A tile cutter's overhead rail rests on a post at each end. Breaking a tile lifts the rail, so the post works in tension.

Datum: seat level, on the centreline, on the line of the foot screws; x points outward, away from the tile.
- Seat: x −9 to 29, between two lips 3 mm high and 63.2 mm apart.
- Foot screws: two M6 at x 0, y ±21.
- Rail: 22 mm wide, its underside at 69 mm; one M8 screw from above at x 38, entering up to 14 mm.
- A carriage's side walls pass the post's head, 34.6 mm apart inside, down to 7 mm below the rail's underside.
- Pull: 1,100 N when the break is beside the post. For a break at mid-span it is 600 N, while the bowing rail tries to turn its end by up to 1.4 degrees.
- Wet slurry; visible part.
- Quantity: 20,000 a year.

The rail's screw lies 38 mm outside the foot's screws, so the post must lean outward and resist bending as well as pull. At this quantity I die-cast it in A380, powder-coat it, and then mill its sole and rail seat.

The column is a channel, 30 mm wide, open toward the tile so that its core draws along the rail. That leaves 2.3 mm to the carriage on each side. The back wall is 4.8 mm, the side walls grow to 5.4 mm with the draft, and the roof is 8 mm. A 14 mm wide boss under the roof gives the M8 screw 13 mm of thread.

The bowing rail strains the channel's open edges most. They run into foot and column through 12 mm radii, and the roots have 1.5 mm. Gussets 38 mm high brace the column sideways.

The foot is 7 mm thick. Its milled sole is 63 mm wide and 3.5 mm high, which fits between the lips without resting on them. Stress at the open edges has little reserve and must be tested.

The model, in OpenSCAD:

```openscad
// Post. Its origin is on the sole, 27 mm outward of the brief's datum: the foot's screws are at x = -27.

$fn = 96;
EPS = 0.01;

DRAFT = 1.5;
M6_CLEAR = 6.6;
DECK_Z = 29;
RAIL_W = 22;
RAIL_Z = 114;
RAIL_SCREW_X = 412;
RISER_H = 16;
RISER_LIP = 3;
POST_X = 401;
POST_Z = DECK_Z + RISER_H;
POST_DRAFT = 1;
POST_H = RAIL_Z - POST_Z;
POST_SCREW_X = 374;
POST_SCREW_Y = 21;
POST_SEAT_D = 11.5;
POST_SEAT_Z = 6.3;
POST_FOOT_L = 35;
POST_FOOT_W = 65;
POST_FOOT_T = 7;
POST_SLOT = [12, 27];
SOLE_W = 63;
SOLE_H = RISER_LIP + 0.5;
POST_HALF = 15;
POST_SHOULDER = 8;
POST_REACH = 23;
POST_WALL = 4.8;
POST_ROOF = 8;
// a boss under the roof takes the rail screw's thread
POST_BOSS = 14;
POST_THREAD = 13;
POST_BOSS_X = RAIL_SCREW_X - POST_X;
GUSSET_H = 38;
GUSSET_T = 3.5;
POST_STOCK = 1.1;
// the snap pulls on the walls' open edges: they blend into column and foot, and their roots are rounded
POST_BLEND = 12;
POST_ROOT = 1.5;
POST_SIDE = [
    [-34, 3], [-34, 6], [-24.5, 6.5, POST_BLEND], [-20, 19, 8], [-2, GUSSET_H, POST_BLEND],
    [-2, POST_H + 3], [POST_REACH, POST_H + 3], [POST_REACH, 19, 22], [0, 5], [0, 3]
];

function unit(v) = v / norm(v);

// The points of a polygon; a corner's third number is its radius.
// The inset moves the sides of a counterclockwise polygon inward.
function rounded(corners, inset = 0) =
    let (n = len(corners), points = [for (c = corners) [c[0], c[1]]])
    [for (i = [0 : n - 1])
        let (
            p = points[i],
            r = len(corners[i]) > 2 ? corners[i][2] : 0,
            u = unit(p - points[(i + n - 1) % n]),
            v = unit(points[(i + 1) % n] - p),
            miter = [-u[1] - v[1], u[0] + v[0]] / (1 + u * v),
            start = atan2(u[1], u[0]),
            turn = atan2(cross(u, v), u * v),
            bend = sign(turn) * r,
            steps = r == 0 ? 0 : ceil($fn * abs(turn) / 360)
        )
        for (k = [0 : steps])
            r == 0
                ? p + inset * miter
                : let (a = start + turn * k / steps)
                  p + bend * miter + (bend - inset) * [sin(a), -cos(a)]
    ];

// The corners of one half, and their mirror images.
function mirrored(corners) = concat(
    corners,
    [for (i = [len(corners) - 1 : -1 : 0])
        let (c = corners[i])
        [for (k = [0 : len(c) - 1]) k == 0 ? -c[k] : c[k]]]
);

// A solid through insets of one counterclockwise outline; each layer is [height, inset].
module layered(corners, layers) {
    n = len(rounded(corners));
    last = (len(layers) - 1) * n;
    polyhedron(
        points = [for (layer = layers) for (p = rounded(corners, layer[1])) [p[0], p[1], layer[0]]],
        faces = concat(
            [[for (i = [0 : n - 1]) i]],
            [[for (i = [n - 1 : -1 : 0]) last + i]],
            [for (base = [0 : n : last - n]) for (i = [0 : n - 1])
                let (a = base + i, b = base + (i + 1) % n)
                each [[a, a + n, b + n], [a, b + n, b]]]
        ),
        convexity = 4
    );
}

module drafted(corners, length, draft) {
    layered(corners, [[0, 0], [length, length * tan(draft)]]);
}

// Stands a section upright at x; it grows along +X.
module toward_rail(x = 0) {
    translate([x, 0, 0]) rotate([90, 0, 90]) children();
}

// Stands a section upright at x; it faces the tile, along -X.
module toward_tile(x = 0) {
    translate([x, 0, 0]) rotate([90, 0, -90]) children();
}

// A side view in X and Z, across the whole width.
module side_prism(corners) {
    rotate([90, 0, 0])
        linear_extrude(height = 2 * POST_FOOT_W, center = true, convexity = 4)
            polygon(rounded(corners));
}

// The boss under the roof, with a rounded edge around its end.
module boss_block(back) {
    boss = mirrored([[POST_BOSS / 2, POST_H - POST_THREAD, 1.5], [POST_BOSS / 2, POST_H]]);
    length = back - POST_BOSS_X + POST_BOSS / 2;
    edge = 1;
    steps = $fn / 4;
    toward_tile(back)
        layered(boss, concat(
            [[-EPS, 0], [0, 0]],
            [for (k = [0 : steps])
                let (a = POST_DRAFT + (90 - POST_DRAFT) * k / steps)
                [length - edge + edge * sin(a),
                 (length - edge) * tan(POST_DRAFT) + edge / cos(POST_DRAFT) - edge * cos(a)]]
        ));
}

// The hollow of the column, open toward the tile.
module post_channel() {
    lean = (POST_FOOT_L + POST_BOSS_X + 5) * tan(POST_DRAFT);
    section = mirrored([
        [POST_HALF - POST_WALL, POST_FOOT_T, 1],
        [POST_HALF - POST_WALL, POST_H - POST_ROOF + lean, 2.5]
    ]);
    back = POST_REACH - POST_WALL;
    side_view = [
        [-POST_FOOT_L, 0], [-POST_FOOT_L, POST_H], [back, POST_H], [back, 22, 18],
        [-POST_WALL, POST_FOOT_T + 1], [-POST_WALL, 0]
    ];
    difference() {
        intersection() {
            toward_rail(-POST_FOOT_L) drafted(section, POST_FOOT_L + back + 1, POST_DRAFT);
            side_prism(side_view);
        }
        boss_block(back);
    }
}

// It cores the hole that is drilled and tapped for the rail screw.
module post_core_pin() {
    length = POST_THREAD + POST_STOCK;
    tip = 2.7;
    translate([POST_BOSS_X, 0, POST_H - POST_THREAD])
        cylinder(h = length, r1 = tip, r2 = tip + length * tan(2));
}

// The post as cast, with stock on its sole and on the rail's seat.
module post_casting() {
    top = POST_H + POST_STOCK;
    shoulder = POST_H - POST_SHOULDER;
    column = mirrored([[POST_HALF, 2], [POST_HALF, shoulder, 3], [RAIL_W / 2 - 0.5, top]]);
    foot = mirrored([[POST_FOOT_W / 2, -POST_STOCK], [POST_FOOT_W / 2, POST_FOOT_T, 1]]);
    roots = mirrored([
        [POST_HALF + 4, 3], [POST_HALF + 4, POST_FOOT_T],
        [POST_HALF, POST_FOOT_T, POST_ROOT], [POST_HALF, POST_FOOT_T + 4]
    ]);
    gussets = mirrored([[POST_FOOT_W / 2 - 1, POST_FOOT_T - 1], [POST_HALF - 1, GUSSET_H + 1]]);
    wide = POST_SLOT[0];
    long = POST_SLOT[1];
    slot = [
        [-POST_FOOT_L - EPS, -wide / 2], [long - POST_FOOT_L, 1 - wide / 2, 4],
        [long - POST_FOOT_L, wide / 2 - 1, 4], [-POST_FOOT_L - EPS, wide / 2]
    ];
    narrowing = POST_FOOT_L * tan(POST_DRAFT);
    difference() {
        union() {
            intersection() {
                union() {
                    toward_rail()
                        layered(column, [[-POST_FOOT_L, narrowing], [0, 0], [POST_FOOT_L, narrowing]]);
                    toward_tile() drafted(roots, POST_FOOT_L, POST_DRAFT);
                    toward_tile() drafted(gussets, GUSSET_T, DRAFT);
                }
                side_prism(POST_SIDE);
            }
            toward_tile() drafted(foot, POST_FOOT_L, POST_DRAFT);
        }
        post_channel();
        post_core_pin();
        linear_extrude(height = 2 * (POST_FOOT_T + 2), center = true) polygon(rounded(slot));
    }
}

module blank() {
    translate([-2 * POST_FOOT_L, -POST_FOOT_W, 0])
        cube([4 * POST_FOOT_L, 2 * POST_FOOT_W, POST_H]);
}

module sole_sides() {
    for (side = [-1, 1])
        translate([-2 * POST_FOOT_L, side * (SOLE_W + POST_FOOT_T) / 2 - POST_FOOT_T / 2, -EPS])
            cube([4 * POST_FOOT_L, POST_FOOT_T, SOLE_H + EPS]);
}

module screws() {
    for (side = [-1, 1])
        translate([POST_SCREW_X - POST_X, side * POST_SCREW_Y, POST_SEAT_Z]) {
            cylinder(h = POST_FOOT_T, d = POST_SEAT_D);
            translate([0, 0, -POST_FOOT_T]) cylinder(h = POST_FOOT_T + EPS, d = M6_CLEAR);
        }
}

module rail_screw() {
    translate([POST_BOSS_X, 0, POST_H - POST_THREAD - 2])
        cylinder(h = POST_THREAD + 2 + EPS, d = 8);  // M8
}

difference() {
    intersection() {
        post_casting();
        blank();
    }
    sole_sides();
    screws();
    rail_screw();
}
```
